A small chain in the drive of a powered prosthetic leg needs a wheel that bends its slack strand inward by 47°, so that it wraps further round its pinion. The wheel turns on a ball bearing of 5 × 16 × 5 mm, centred on the chain's middle plane and held by its inner ring from one side; from that plane there is room for 4.5 mm toward the held side and 5.5 mm the other way, and the teeth of the large sprocket that the pinion drives come within 11.1 mm of this wheel's axis. The chain is a 15H bush chain with 4.7625 mm pitch, bushes of 2.48 mm, 3.2 mm between inner plates and plates 4.3 mm high; a full reverse peak of 434 N in the strand presses the wheel with 0.35 kN, it runs in grease, and eight are needed a year.

The wheel only guides the chain, so it needs no teeth. A plain tread can run on the bushes, but their small contact wears it, so I turn it from 42CrMo4, harden it and grind the seat.

The tread is 2.8 mm wide, which leaves 0.2 mm to the plates on each side, and its edges are bevelled to lead the chain on. Its 21 mm diameter clears the large sprocket's teeth by 0.6 mm.

The plates hang below the bushes, so the body beside the tread drops to 18.4 mm diameter and clears them by about 0.4 mm. That still leaves 1.2 mm of wall round the bearing.

The bearing is pressed in with 0.008 mm of interference. A 1 mm lip on the free side rests on its outer ring, so the wheel can't creep toward the held side. Overall width is 6 mm.

The part in build123d (millimetres):

```python
"""Idler. It wraps the single chain further round its pinion. Its plain, hardened tread runs on the bushes, between the inner plates."""

from collections import namedtuple
from build123d import *

LEAD_IN = 0.4
Chain = namedtuple("Chain", "pitch roller pin pin_l inner plate_t plate_h waist tooth_w links")
SINGLE = Chain(4.7625, 2.48, 1.6, 7.3, 3.2, 0.72, 4.3, 3.2, 2.8, 72)  # 15H, 3/16 inch, heavy series
Bearing = namedtuple("Bearing", "bore inner_ring outside width")
IDLER_BEARING = Bearing(5, 8.5, 16, 5)  # 625 with C3 play, pressed onto a dowel in the outer shell
BEARING_PRESS = 0.008
IDLER_R = 10.5
IDLER_HUB_R = 9.2
IDLER_LIP = 1


def section(profile):
    """The half section (radius, z) of a turned piece."""
    with BuildSketch(Plane.XZ) as sketch:
        Polygon(*profile, align=None)
    return sketch.sketch


IDLER_SEAT_D = IDLER_BEARING.outside - BEARING_PRESS


def idler_profile(stock=0):
    """Its lip lies on the bearing's outer ring. stock: left in the seat for grinding."""
    bore, end, side, lip = IDLER_SEAT_D / 2 - stock, IDLER_BEARING.width / 2, SINGLE.tooth_w / 2, IDLER_BEARING.outside / 2 - IDLER_LIP
    return [(bore + stock + LEAD_IN, -end), (IDLER_HUB_R, -end), (IDLER_HUB_R, -side), (IDLER_R - LEAD_IN, -side), (IDLER_R, LEAD_IN - side), (IDLER_R, side - LEAD_IN), (IDLER_R - LEAD_IN, side),
            (IDLER_HUB_R, side), (IDLER_HUB_R, end + IDLER_LIP), (lip, end + IDLER_LIP), (lip, end), (bore, end), (bore, stock + LEAD_IN - end)]


with BuildPart() as wheel:
    revolve(section(idler_profile()), Axis.Z)

result = wheel.part
```
